A rotary table is locked by an M6 screw with a round head 10 mm across, and this part is the lever by which the hand turns it, with 80 N at 30 mm from the screw's axis. The head has an M6 cross thread right through it, with a flat seat 8 mm across at 3.5 mm from the axis, and the cross thread's centre is 8 mm above the clamp on which the head presses. From tight, the table's rim leaves the lever only about 50 degrees of swing, yet the screw must sometimes be wound out by 11 turns; hands are oily, and 2,000 are made a year.

With 50 degrees of swing, a lever fixed for good would strike the rim long before the screw was out. This one therefore screws into the head and can be taken off. It is turned from C45 bar.

The M6 end is 8 mm long and stops 4.5 mm past the screw's axis, inside the head's 5 mm radius. A groove 4.6 mm across and 2 mm long lets the thread run out, so the 7.5 mm shoulder pulls up on its seat. That groove is the weakest place: 80 × 28.5 / 9.56 = 238 MPa if the shoulder gives no support, against a yield of about 340 MPa for C45.

The lever widens from 7.5 to 10 mm, so an oily hand does not slide off the end. It reaches 35 mm from the axis, which puts the hand's push at about 30 mm.

The part in build123d (millimetres):

```python
"""Clamp handle: z runs out along the lever from its shoulder, which seats 3.5 mm from the screw's axis."""

from build123d import *

EDGE = 0.5  # chamfer of turned edges
HANDLE_L = 31.5
HANDLE_D = 7.5
HANDLE_END_D = 10
HANDLE_THREAD_L = 8
HANDLE_RELIEF = (4.6, 2)


def section(*corners):
    """The half section of a turned piece, from corners (diameter, z) or (diameter, z, chamfer)."""
    with BuildSketch(Plane.XZ) as sketch:
        Polygon(*[(d / 2, z) for d, z, *_ in corners], align=None)
        for d, z, size in [corner for corner in corners if len(corner) == 3]:
            chamfer(sketch.vertices().sort_by_distance((d / 2, z, 0))[0], size)
    return sketch.sketch


neck, relief = HANDLE_RELIEF
with BuildPart() as handle:
    revolve(section((0, -HANDLE_THREAD_L), (6, -HANDLE_THREAD_L, 0.7), (6, -relief), (neck, -relief), (neck, 0), (HANDLE_D, 0),
                    (HANDLE_END_D, HANDLE_L, EDGE), (0, HANDLE_L)), Axis.Z)

result = handle.part
```
